Inside a robot's forearm a hollow shaft takes the drive from a spur wheel at the rear to the wrist's reducer in front. Along its axis the wheel's hub, bore 34 mm, sits from 10 to 30 mm, a ball bearing of 35 mm bore from 30 to 40, and the reducer's hollow input, bore 35 mm, from 560 to 584; a second shaft, 24 mm thick, turns inside at another speed, and the passage around is 50 mm wide. The shaft goes in from the front with the reducer, bearing and wheel follow from the rear, and it runs at up to 4,670 rpm with 7 N·m; 40 are needed a year.

The neighbours set the diameters: the inner shaft needs air, and bearing and reducer have bores of 35 mm. Drawn C45 tube of 36 × 26 mm leaves 1 mm round the inner shaft and 7 mm outside, and only the seats need turning and grinding.

From the rear the steps rise from 34 to 35 to 36 mm, so the bearing slides over the wheel's seat without scraping it. The shoulder behind it stands only 0.5 mm high, but the corner of the bearing's bore is rounded by at least 0.6 mm, so the bearing alone would ride on the shoulder's edge and not sit square. Its seat therefore runs on from 40 to 42 mm, to take a steel ring of 35 mm bore, 39 mm outside and 2 mm thick between shoulder and bearing. The ring is a piece of its own and goes on from the rear, ahead of the bearing; its edges are barely broken, and the shaft's corner under it is turned sharp, so that it does meet the low shoulder. Wheel and reducer seats are 0.03 mm oversize and hold 7 N·m by their press fit, with no keyway in a thin wall. The bearing seat is 0.01 mm over.

Between its bearings, some 537 mm apart, such a tube whirls at about 18,500 rpm, four times its speed. A chamfer at each end leads the fits on.

The part in build123d (millimetres):

```python
"""J4 shaft."""

import math
from build123d import *

PX = (1, 0, 0)
PY = (0, 1, 0)
PITCH = {3: 0.5, 4: 0.7, 5: 0.8, 6: 1, 8: 1.25, 10: 1.5, 12: 1.75, 16: 2, 20: 2.5}
TAP_DRILL = {3: 2.5, 4: 3.3, 5: 4.2, 6: 5, 8: 6.8, 10: 8.5, 12: 10.2, 16: 14, 20: 17.5}
POINT, JIG_POINT = 140, 118  # angle of a drill's point, on the mill and on the drill press
PRESS = 0.03
BEARING_FIT = 0.01
BEARING_6804 = (20, 32, 7)
BEARING_6907 = (35, 55, 10)
END_FLOAT = 2  # the J4 and J5 shafts are located at the wrist, and their rear ends have this room along the axis
SEAT_6804_L, SEAT_6907_L = (width + END_FLOAT for _, _, width in (BEARING_6804, BEARING_6907))


def plane(at, out):
    """A work plane that looks along out; its x is the piece's x, or y on an end face."""
    normal = Vector(out).normalized()
    across = Vector(PY if abs(normal.X) > 0.9 else PX)
    return Plane(at, across - normal * across.dot(normal), normal)


REAR_BEARING_X = 30
J4_WHEEL_X = 1
J4_TUBE = (26, 36)
J4_HUB_BORE = 34
SHOULDER_RING = (35, 39, 2)  # bore, outside, width: stands between shoulder and bearing, whose rounded corner would ride on a step of 0.5


def stepped_shaft(bore, start, *steps):
    """Half section of a shaft from its steps (diameter, where it ends), with a lead-in at both ends."""
    starts = [start, *(end for _, end in steps)]
    (first, _), *middle, (last, end) = [p for (d, z1), z0 in zip(steps, starts) for p in ((d / 2, z0), (d / 2, z1))]
    return [(bore / 2, start), (first - 0.5, start), (first, start + 1), *middle, (last, end - 1), (last - 0.5, end), (bore / 2, end)]


J4_SHAFT = stepped_shaft(J4_TUBE[0], J4_WHEEL_X + SEAT_6804_L, (J4_HUB_BORE + PRESS, REAR_BEARING_X),
                         (BEARING_6907[0] + BEARING_FIT, REAR_BEARING_X + BEARING_6907[2] + SHOULDER_RING[2]), (J4_TUBE[1], 560), (35 + PRESS, 584))


def trace(points):
    """A closed outline of corners (u, v) or (u, v, radius), as steps (start, end, middle of the arc or None, signed radius)."""
    corners = []
    for a, b, c in zip([points[-1], *points], points, [*points[1:], points[0]]):
        here, r = Vector(b[:2]), b[2] if len(b) > 2 else 0
        back, on = (Vector(a[:2]) - here).normalized(), (Vector(c[:2]) - here).normalized()
        half = math.radians(back.get_angle(on)) / 2
        side = r / math.tan(half)
        middle = here + (back + on).normalized() * (r / math.sin(half) - r) if r else None
        corners.append((here + back * side, here + on * side, middle, math.copysign(r, on.cross(back).Z)))
    steps = []
    for (start, end, middle, r), following in zip(corners, [*corners[1:], corners[0]]):
        steps += [(start, end, middle, r)] * bool(r) + [(end, following[0], None, 0)] * ((following[0] - end).length > 1e-6)
    return steps


def outline(points, on=Plane.XY):
    """The sketch of an outline on a work plane."""
    edges = [Edge.make_three_point_arc(start, middle, end) if r else Edge.make_line(start, end) for start, end, middle, r in trace(points)]
    face = Face(Wire(edges))
    return on * (face if face.normal_at().Z > 0 else -face)


def spin(profile, about=Plane.XY, mode=Mode.ADD):
    """Revolves a half section (r, z) about a work plane's normal."""
    revolve(outline(profile, Plane(about.origin, about.x_dir, -about.y_dir)), Axis(about.origin, about.z_dir), mode=mode)


def drilled_depth(h):
    """How deep the drill's full diameter goes under a blind thread or reamed seat."""
    return h.depth + {"tap": 2 * PITCH.get(h.d, 0), "ream": 0 if h.jig else 1, "drill": 0}[h.kind]


def drill_size(h):
    return {"tap": TAP_DRILL.get(h.d), "ream": round(h.d - 0.2, 1), "drill": h.d}[h.kind]


def drill(*patterns):
    for h in patterns:
        r, core = h.d / 2, drill_size(h) / 2
        if h.counterbore:
            mouth = [(h.counterbore[0] / 2, h.above), (h.counterbore[0] / 2, -h.counterbore[1]), (r, -h.counterbore[1])]
        else:
            mouth = [(h.countersink / 2, 0), (r, r - h.countersink / 2)] if h.countersink else [(r, h.above)]
        floor = [(core, -depth) for depth in sorted({h.depth, drilled_depth(h)})] * (h.blind and h.kind != "drill")
        tip = drilled_depth(h) + core / math.tan(math.radians((JIG_POINT if h.jig else POINT) / 2)) if h.blind else h.depth
        tool = Solid.revolve(outline([(0, h.above), *mouth, (r, -h.depth), *floor, (0, -tip)], Plane.XZ), 360, Axis.Z)
        add([plane(p, h.out).location * tool for p in h.at], mode=Mode.SUBTRACT)


def turned(profile, *holes):
    with BuildPart() as piece:
        spin(profile)
        drill(*holes)
    return piece.part


result = turned(J4_SHAFT)
```
